Both axes of a tilting rotary table are driven by a worm that must not let the load run back when power fails, so we need 600 a year. It turns a bronze wheel of 63 teeth, module 1.8, 20° pressure angle and 117.2 mm outside diameter at 72 mm centres, in oil at 840 rpm, with up to 4.4 kN along its axis. From the mesh, a pair of 20 × 47 × 14 mm thrust bearings sits 52 to 80 mm to one side, followed by an M20 × 1 lock nut 9.6 mm long; on the belt side come a 20 × 42 × 12 mm bearing from 66 mm, a 20 mm lip seal from 80.5 to 87.5 mm and a pulley with a 19 mm keyed bore from 94.5 to 124 mm; at assembly the thread passes through a 39 mm bore.

Holding without power decides the thread. The wheel's pitch diameter of 113.6 mm leaves 30.4 mm for the worm, and one start then gives a lead angle of 3.4°. Two starts would give 6.8°, which a load could drive back at a friction of 0.1.

I turn it from 31CrMoV9 and nitride it. That hardens the flanks without a quench, so the thread stays true enough to be polished instead of ground. Only the journals are ground.

The thread is 44 mm long. The wheel's tip circle overlaps it over 2 × √(58.6² − 55²) = 40 mm, so every tooth in reach finds a full flank. Its outside diameter of 34 mm passes the 39 mm bore.

On both sides the shaft drops to 25 mm, just under the thread's root of 25.9 mm, so the threading tool runs out freely. These lengths are also the bearings' shoulders. The 20 mm seats follow, then a 19 mm end with a 6 mm keyseat.

The part in CadQuery (millimetres):

```python
"""Worm. One start; the flanks are not ground but nitrided, which needs no quench, and polished"""

from math import asin, cos, degrees, pi, radians, tan
import cadquery as cq

MODULE = 1.8
PRESSURE = 20
WORM_D = 30.4
HELIX = degrees(asin(MODULE / WORM_D))
LEAD = pi * MODULE / cos(radians(HELIX))
THREAD_L = 44
WORM_BODY = 25
WORM_SEAT = 20.01
SHAFT_D = 19
THRUST_Z, NUT_Z, WORM_START, FLOAT_Z, SEAT_Z, WORM_END = -52, -80, -90, 66, 94.5, 124
FEATHER_W = 6
FEATHER_L = 20
FEATHER_Z = 111
KEYSEAT_AT = 6


def steps(start, *lands):
    """The (r, z) corners of a stepped shaft or bore; each land is (diameter, where it ends)."""
    starts = [start] + [end for _, end in lands]
    return [(d / 2, z) for (d, end), begin in zip(lands, starts) for z in (begin, end)]


def turned(outside, inside):
    return cq.Workplane("XZ").polyline(outside + inside[::-1]).close().revolve(360, (0, 0, 0), (0, 1, 0))


def led_in(profile, c=1):
    """A shaft's profile with a chamfer at each end."""
    (r0, z0), (r1, z1) = profile[0], profile[-1]
    return [(r0 - c, z0), (r0, z0 + c), *profile[1:-1], (r1, z1 - c), (r1 - c, z1)]


WORM = led_in(steps(WORM_START, (WORM_SEAT, THRUST_Z), (WORM_BODY, -THREAD_L / 2), (WORM_D + 2 * MODULE, THREAD_L / 2),
                    (WORM_BODY, FLOAT_Z), (WORM_SEAT, SEAT_Z), (SHAFT_D, WORM_END)), 0.7)
NUT_RELIEF = (NUT_Z - 1, 2, 18.4)                        # start, width, diameter


def gap_width(above_pitch):
    return LEAD / 2 + 2 * above_pitch * tan(radians(PRESSURE))


def keyseat(z):
    return cq.Workplane(cq.Plane((KEYSEAT_AT, 0, z), (0, 0, 1), (1, 0, 0))).slot2D(FEATHER_L, FEATHER_W)


z, width, d = NUT_RELIEF
worm = turned(WORM, [(1.7, WORM_START), (0, WORM_START + 3), (0, WORM_END - 3), (1.7, WORM_END)])   # with centre holes
worm = worm.cut(turned(steps(z, (WORM_BODY, z + width)), steps(z, (d, z + width))))
worm = worm.cut(keyseat(FEATHER_Z).extrude(FEATHER_W))

groove = (
    cq.Workplane("XZ")
    .polyline([(WORM_D / 2 + h * MODULE, s * gap_width(h * MODULE) / 2) for h, s in ((-1.25, -1), (1.2, -1), (1.2, 1), (-1.25, 1))])
    .close()
    .sweep(cq.Workplane(obj=cq.Wire.makeHelix(LEAD, LEAD, WORM_D / 2)), isFrenet=True)
)
for turn in range(-5, 5):
    worm = worm.cut(groove.translate((0, 0, turn * LEAD)))

result = worm
```
